A motor housing on a drone grips the end of its carbon arm tube between two halves, and this is the lower, loose half. Distances count along the tube from the clamp's hub-side end: the tube is 30 mm across, lined inside, and ends at 38 mm, its liner's flange ends at 39 mm, and the housing's body begins at 41 mm. The upper half's flat faces lie 0.5 mm above the tube's axis, with 3.4 mm holes at 10 and 28 mm, 19.5 mm to either side, for M3 x 12 screws whose heads sit 5 mm above the axis. In the hardest pull-up the rotor puts 390 N on the two screws nearest the motor. The drones fly in rain, and 240 of these are used a year.

The screws come from above, so this half has to hold their threads, and that settles its shape. Its flanks run from 3.5 mm thick lips up to the round back, which gives each M3 thread about 6.4 mm of 6061. The 195 N on a screw is little for that.

Over the tube the wall is only 2 mm, since the lined tube supports it. The bore is 30.1 mm. The flat faces stay 0.5 mm short of the tube's axis, as on the upper half, so 1 mm remains open and the screws squeeze the tube instead of closing the joint.

At 40.5 mm long it covers the whole seat and clears the housing by 0.5 mm. The section is the same all along, so it is milled standing from bar, tapped in a jig and anodised, which also keeps bare metal off the carbon.

CAD program (build123d, mm):

```python
"""Pod cap, drawn upside down, with its round back toward +z; x counts from the clamp's hub-side end, and the tube's axis lies on z = 0."""

import math
from functools import cache
from build123d import *

TUBE_D = 30
TUBE_PLAY = 0.1
POD_NECK_X = -47
SLEEVE_END, SLEEVE_D, SLEEVE_HALF, SLEEVE_LIP, SPLIT = -88, 34, 23.5, 4, 0.5
SLEEVE_SCREWS = [(x, y) for x in (-78, -60) for y in (-19.5, 19.5)]
RIGHT = (1, 0, 0)
LEFT = (-1, 0, 0)


def swung(x, y, angle):
    """A point turned about the origin."""
    c, s = math.cos(math.radians(angle)), math.sin(math.radians(angle))
    return x * c - y * s, x * s + y * c


def tangent(x, y, radius, side):
    """Where a line from the point touches the circle about the origin."""
    return swung(radius, 0, math.degrees(math.atan2(y, x) + side * math.acos(radius / math.hypot(x, y))))


def facing(origin, z, x=None):
    """The place whose z axis points along z."""
    return Plane(origin=origin, z_dir=z, x_dir=x).location


def sleeve_half():
    """One half of the pod's tube clamp, seen along the arm."""
    flank = tangent(SLEEVE_HALF, SLEEVE_LIP, SLEEVE_D / 2, 1)
    with BuildSketch() as half:
        with BuildLine():
            ThreePointArc(flank, (0, SLEEVE_D / 2), (-flank[0], flank[1]))
            Polyline((-flank[0], flank[1]), (-SLEEVE_HALF, SLEEVE_LIP), (-SLEEVE_HALF, SPLIT), (SLEEVE_HALF, SPLIT), (SLEEVE_HALF, SLEEVE_LIP), flank)
        make_face()
    return half.sketch


CAP_L = POD_NECK_X - SLEEVE_END - 0.5


@cache
def make_pod_cap():
    with BuildPart() as cap:
        extrude(Plane.YZ * sleeve_half(), amount=CAP_L, dir=RIGHT)
        with Locations(facing((0, 0, 0), LEFT)):
            Hole((TUBE_D + TUBE_PLAY) / 2)
        with Locations(*[(x - SLEEVE_END, y, 0) for x, y in SLEEVE_SCREWS]):
            Hole(1.5)
    return cap.part


result = make_pod_cap()
```
